- Inside a relief valve's sleeve, this part separates the pressure chamber from the tank side. A spring-loaded cone closes a hole through it and so sets the pressure.
- Datum: the wide end, 11 mm, of a 60 degree cone in the sleeve; z toward the adjuster.
- Sleeve: 10 mm reamed bore below the cone, M12x1 thread from z = 1.5 to 8.5.
- Below: a 6.5 mm spring bears on this part, and the main poppet stops against it, both at z = −5.5.
- Above: the pilot cone, 53 degrees, closes at z = 6.5; its 7.7 mm collar begins at z = 9.5.
- The adjuster's end, a ring from 8 to 11 mm, may come down to z = 8.5 and must stop there. Pilot oil must still escape.
- Setting: 180 bar with a cone force of about 57 N. Up to 200 bar below.
- Quantity: 3,000 a year.

57 N at 180 bar means an area of 3.1 mm², so the hole is 2 mm. Its edge does all the sealing. The part is turned from 16MnCr5, and the edge is case hardened and lapped.

The edge lies 2 mm below the top, in a 6 mm recess. That lets the top itself stop the adjuster at z = 8.5 without anything touching the edge.

A screwdriver slot, 1.5 mm wide and deep, crosses the top. It ends 0.5 mm above the sealing edge. When the adjuster is down, the slot also lets the pilot oil out.

Below the thread, a shoulder seats on the sleeve's cone and fixes the height. A 9.92 mm spigot carries an O-ring 7.5 x 1.5 in the reamed bore, so the thread need not seal. At 200 bar the part is pushed up with 78.5 mm² × 20 MPa = 1.6 kN, which the M12x1 thread takes.

The model, in build123d:

```python
"""Pilot seat. Here z = 0 is its lower end; the brief's datum lies at z = 5.5 (PILOT_SHOULDER)."""

from math import radians, tan
from build123d import *

BORE = 16
RELIEF_HEAD = 10
RELIEF_NOSE = -58
RELIEF_SEAT = -47
MAIN_SEAT = 9.5
PILOT_Z = -31
PILOT_T = 14
PILOT_SUNK = 2
WAYS = {"+X": (1, 0, 0), "-X": (-1, 0, 0), "+Y": (0, 1, 0), "-Y": (0, -1, 0), "+Z": (0, 0, 1), "-Z": (0, 0, -1)}
POINT, LEAD = tan(radians(20)), tan(radians(60))  # depth for each mm of radius: a 140 degree drill, a 60 degree cone
RELIEF_BORE = [("tap", 14, 9.5, 1), ("flat", 13, 11.5), ("lead", 13, 11.5, 60), ("ream", 12.5, 24), ("flat", 12.3, 27),
               ("tap", 12, 34, 1), ("flat", 11, 35.5), ("lead", 11, 35.5, 60),
               ("ream", 10, RELIEF_HEAD - RELIEF_SEAT - 1), ("ream", MAIN_SEAT, RELIEF_HEAD - RELIEF_NOSE + 1)]
PILOT_SHOULDER = RELIEF_HEAD - RELIEF_BORE[7][2] - PILOT_Z  # the pilot seat is screwed down onto the sleeve's cone
PILOT_SEAT_OUT = [(4.6, 0), (4.96, 0.7), (4.96, PILOT_SHOULDER - 0.54 * LEAD), (5.35, PILOT_SHOULDER - 0.15 * LEAD), (5.35, 8.5),
                  (6, 9.2), (6, PILOT_T)]
PILOT_SEAT_GROOVE, PILOT_SEAT_BORE, PILOT_SEAT_SLOT = (1.5, 3.5, 7.6), [("flat", 6, PILOT_SUNK), ("drill", 2, PILOT_T + 1)], (1.5, 1.5)


def turned(outline, grooves=()):
    """A solid of revolution about Z, closed to the axis at both ends of its outline."""
    with BuildPart() as piece:
        with BuildSketch(Plane.XZ):
            Polygon(*dict.fromkeys([(0, outline[0][1]), *outline, (0, outline[-1][1])]), align=None)
            for start, end, root in grooves:
                with Locations((root / 2, start)):
                    Rectangle(root, end - start, align=Align.MIN, mode=Mode.SUBTRACT)
        revolve(axis=Axis.Z)
    return piece.part


def on(face, at, out=0):
    """A place on a face, with z pointing out of it and, on upright faces, y up."""
    across = {"+X": "+Y", "-X": "-Y", "+Y": "-X"}.get(face, "+X")
    return Plane(at, WAYS[across], WAYS[face]).offset(out).location


def hole(steps):
    outline, depth = [], 0
    for (how, d, end, *more), (_, below, *_) in zip(steps, [*steps[1:], ("", 0)]):
        outline += [(d / 2, -depth), (d / 2, -end)]
        depth = end + (d - below) / 2 * (1 / tan(radians(more[0] / 2)) if how == "lead" else POINT * (how == "drill"))
    return turned([*outline, (0, -depth)][::-1])


def drill(holes):
    """Cuts stepped holes into the piece that is being built."""
    add([on(face, at) * hole(steps) for face, at, steps in holes], mode=Mode.SUBTRACT)


outline = PILOT_SEAT_OUT
groove = PILOT_SEAT_GROOVE
bore = ("+Z", (0, 0, PILOT_T), PILOT_SEAT_BORE)
slot = PILOT_SEAT_SLOT

with BuildPart() as screw:
    add(turned(outline, [groove]))
    drill([bore])
    with Locations((0, 0, outline[-1][1])):
        Box(BORE, slot[0], 2 * slot[1], mode=Mode.SUBTRACT)

result = screw.part
```
